The output shaft of a planetary gear motor takes 125 N m from the last planet carrier to a customer's coupling or sprocket, at 54 rpm in either direction, with a side pull of 2,800 N at 30 mm from its free end. Measured from that end, the customer needs 28 mm diameter for 60 mm, an 8 x 7 x 50 mm key and an M10 tapped centre; then come a lip seal for a 35 mm shaft at 62 to 70 mm, two ball bearings of 35 mm bore at 71 to 88 and 108 to 125 mm, the carrier's 32-tooth, module 1 spline bore, which ends at 141.4 mm, and at 145 mm a flat end for a 15 mm bronze thrust face. The free end is hosed down, the inner end runs in gear oil, and 2,500 shafts are needed a year.

Torque and side pull meet at the keyway's inner end, 50 mm from the free end. Taken as a plain 24 mm bar, it sees 2,800 x 20 / 1,357 = 41 MPa of bending and 125,000 / 2,714 = 46 MPa of torsion, which is modest for 42CrMo4. The shaft is turned from bar and ground between centres. A plain M10 hole would give the free end no seat for a centre, so its mouth is the 60° cone of DIN 332 D, 14.9 mm across, which leaves 2.55 mm of steel under the keyway's floor.

A 42 mm collar between the bearings gives both inner rings a shoulder. The front ring goes on over the seal track, so the track is ground to 34.94 mm, just under the 35.01 mm seat, and the ring doesn't score it. The track is hardened against wear by the lip.

The rear ring passes over the spline, which is 34 mm outside. Ahead of the spline the shaft is necked to 29 mm, below the 29.5 mm tooth roots, so that the hob can run out. A circlip groove in the spline keeps the carrier on.

CAD program (CadQuery, mm):

```python
"""Output shaft, built along Z from its free end at z = 0.

A name that ends in _Z is a station counted from the housing's front wall, 84 mm in from that end.
"""

import cadquery as cq
from math import acos, cos, degrees, pi, radians, sin, tan

K6 = 0.01
P9 = 0.03  # a shaft's keyway grips its key
TRACK_UNDER = 0.06  # a seal's track is h11, so that the bearing passes without scoring it
KEYS = {28: (8, 7, 4, 3.3), 19: (6, 6, 3.5, 2.8)}  # DIN 6885: width, height, depth in shaft, depth in hub
CIRCLIPS = {14: (13.4, 1, 2.1), 16: (15.2, 1, 2.2), 34: (32.3, 1.5, 3.8),  # DIN 471: groove, thickness, band
            47: (49.5, 1.75, -4.4), 72: (75, 2.5, -6.4)}  # DIN 472
CLIP_PLAY = 0.1
SHAFT_D = 28
SHAFT_L = 60
SHOULDER_Z = -24
KEY_L = 50
SHAFT_END_Z = SHOULDER_Z - SHAFT_L
CENTRE_TAP = (10, 14.9, 60, 22)  # DIN 332 D M10: thread, the cone's mouth and angle, depth
CENTRE_DEPTH = 3.5
OUTPUT_SEAL = (35, 56, 8)  # DIN 3760
OUTPUT_BEARING, OUTPUT_BEARING_Z = (35, 72, 17), (-13, 24)  # 6207
HUB_Z = OUTPUT_BEARING_Z[1] + OUTPUT_BEARING[2]
SPLINE_TEETH, SPLINE_Z, SHAFT_CLIP_Z, SHAFT_TAIL_Z, RUN_OUT_D = 32, 50, 57.5, 61, 29
MODULE = 1
PRESSURE_ANGLE = 20


def polar(radius, angle):
    return radius * cos(radians(angle)), radius * sin(radians(angle))


def gear(workplane, teeth, addendum=1, dedendum=1.25):
    """An involute spur outline with a tooth on +X."""
    pitch = MODULE * teeth / 2
    base, tip, root = pitch * cos(radians(PRESSURE_ANGLE)), pitch + addendum * MODULE, pitch - dedendum * MODULE
    start = max(base, root)
    middle = (start + tip) / 2

    def involute(r):
        return tan(acos(base / r)) - acos(base / r)

    def flank(r, tooth, side):
        half = pi * MODULE / 2 / (2 * pitch) + involute(pitch) - involute(max(r, base))
        return polar(r, tooth * 360 / teeth + side * degrees(half))

    outline = workplane.moveTo(*flank(root, 0, -1))
    for k in range(teeth):
        if root < base:
            outline = outline.lineTo(*flank(base, k, -1))
        outline = (
            outline
            .threePointArc(flank(middle, k, -1), flank(tip, k, -1))
            .threePointArc(flank(tip, k, 0), flank(tip, k, 1))
            .threePointArc(flank(middle, k, 1), flank(start, k, 1))
        )
        if root < base:
            outline = outline.lineTo(*flank(root, k, 1))
        outline = outline.threePointArc(flank(root, k + 0.5, 0), flank(root, k + 1, -1))
    return outline.close()


def tip_d(teeth):
    return MODULE * (teeth + 2)


TRACK_R, SEAT_R, SPLINE_R = (OUTPUT_SEAL[0] - TRACK_UNDER) / 2, (OUTPUT_BEARING[0] + K6) / 2, tip_d(SPLINE_TEETH) / 2
COLLAR_Z = OUTPUT_BEARING_Z[0] + OUTPUT_BEARING[2]
OUTPUT_SHAFT = [(r, z - SHAFT_END_Z) for r, z in [
    (0, SHAFT_END_Z),
    (SHAFT_D / 2 - 1.5, SHAFT_END_Z), (SHAFT_D / 2, SHAFT_END_Z + 1.5), (SHAFT_D / 2, SHOULDER_Z), (TRACK_R - 1.5, SHOULDER_Z),
    (TRACK_R, SHOULDER_Z + 2.6), (TRACK_R, OUTPUT_BEARING_Z[0] - 0.5), (SEAT_R, OUTPUT_BEARING_Z[0]),
    (SEAT_R, COLLAR_Z), (21, COLLAR_Z), (21, OUTPUT_BEARING_Z[1]), (SEAT_R, OUTPUT_BEARING_Z[1]),
    (SEAT_R, HUB_Z - 1.5), (SEAT_R - 0.5, HUB_Z - 0.5), (RUN_OUT_D / 2, HUB_Z - 0.5), (RUN_OUT_D / 2, SPLINE_Z), (SPLINE_R, SPLINE_Z),
    (SPLINE_R, SHAFT_TAIL_Z - 0.5), (SPLINE_R - 0.5, SHAFT_TAIL_Z),
    (0, SHAFT_TAIL_Z)]]

shaft = cq.Workplane("XZ").polyline(OUTPUT_SHAFT).close().revolve(360, (0, 0, 0), (0, 1, 0))

tooth_spaces = gear(
    cq.Workplane("XY", origin=(0, 0, SPLINE_Z - SHAFT_END_Z)).circle(SPLINE_R + 1), SPLINE_TEETH, addendum=1.2
).extrude(SHAFT_TAIL_Z - SPLINE_Z)

groove, thickness, band = CIRCLIPS[2 * SPLINE_R]
circlip_groove = (
    cq.Workplane("XY", origin=(0, 0, SHAFT_CLIP_Z - SHAFT_END_Z))
    .circle(groove / 2 + band)
    .circle(groove / 2)
    .extrude(thickness + CLIP_PLAY)
)

width, height, depth, _ = KEYS[SHAFT_D]
keyway = (
    cq.Workplane("YZ", origin=(SHAFT_D / 2 - depth, 0, 0))
    .slot2D(2 * KEY_L, width - P9, 90)
    .extrude(height)
)

# it is hobbed and ground between centres
centre = cq.Workplane(obj=cq.Solid.makeCone(
    0, CENTRE_DEPTH * tan(radians(30)), CENTRE_DEPTH,
    pnt=cq.Vector(0, 0, SHAFT_TAIL_Z - SHAFT_END_Z - CENTRE_DEPTH),
))

result = (
    shaft
    .cut(tooth_spaces)
    .cut(circlip_groove)
    .cut(keyway)
    .cut(centre)
    .faces("<Z").workplane(origin=(0, 0, 0))
    .cskHole(*CENTRE_TAP)
)
```
